Please design one side of an ion pump's vacuum vessel, from the seam in the middle of its floor up to the lid. Two alike face each other, so we need 800 a year.

Sizes are from the mid-plane and the floor's underside:
- Magnets outside: faces 33.5 mm out, from 2 to 102 mm up. Their field must pass through the wall.
- Cathodes inside, at −7 kV: outer faces 25.5 mm out, from 7 to 97 mm up. Keep 3 mm or more from them.
- The electrode frame rests on this part by arms that reach 50 mm out, with undersides 105.5 mm up.
- Gas enters above the frame through a neck of 97.6 mm bore.
- The lid is 120 mm wide, with its underside 130 mm up.
- The end plates are 224 mm apart.
- The outer covers are 66 mm out.

It holds ultra-high vacuum against 1 bar outside, and must not deform lastingly in a 350 °C bake.

Narrow between the magnets and wide under the neck: the section needs a step. I fold it from 304L sheet, which lets the field through, welds cleanly and bears the bake. Three right-angle bends with 3 mm inside radii need no press tool of their own.

The sheet is 2.5 mm thick. The tall wall spans 103 mm, and as a strip with fixed edges it sees 0.1 × 103² / (2 × 2.5²) = 85 MPa. Hot 304L yields at about 100 MPa. At 2 mm the stress would be 133 MPa.

The lower wall lies from 29.5 to 32 mm out. That leaves 4 mm to the cathodes and 1.5 mm to the magnets. The shoulder's underside is 103 mm up, 1 mm above the magnets, and its top carries the electrode frame.

The upper wall's inner face is 59.5 mm out, so the space below the neck is wider than its bore. The lid laps this wall by only 0.5 mm, which leaves an open corner that can be welded through from outside.

CAD program (CadQuery, mm):

```python
"""Body half."""

import cadquery as cq

COVER_TOP = 153
COVER_T = 1.5
WALL, WALL_R = 2.5, 3
BODY_L, POCKET_W, PLENUM_W = 224, 64, 124
BODY_BOTTOM, SHOULDER_Z = 19, 122
BODY_TOP = COVER_TOP - COVER_T  # the covers lie on the top plate

# The faces of the sheet: floor, pocket wall, shoulder, plenum wall
pocket, plenum, shoulder = POCKET_W / 2, PLENUM_W / 2, SHOULDER_Z - BODY_BOTTOM
top = BODY_TOP - WALL - BODY_BOTTOM

lower = [(pocket, 0), (pocket, shoulder), (plenum, shoulder)]
upper = [(y - WALL, z + WALL) for y, z in lower]

# Each bend has its inside radius on one face of the sheet and its outside radius on the other
inside = [upper[0], lower[1], upper[2]]
outside = [lower[0], upper[1], lower[2]]


def bend_edges(corners):
    """Selects the edges along the sheet at the given corners of its section."""
    first, second, third = [cq.selectors.NearestToPointSelector((0, y, z)) for y, z in corners]
    return first + second + third


result = (
    cq.Workplane("YZ")
    .polyline([(0, 0), *lower, (plenum, top), (plenum - WALL, top), *reversed(upper), (0, WALL)])
    .close()
    .extrude(BODY_L / 2, both=True)
    .edges(bend_edges(inside))
    .fillet(WALL_R)
    .edges(bend_edges(outside))
    .fillet(WALL_R + WALL)
)
```
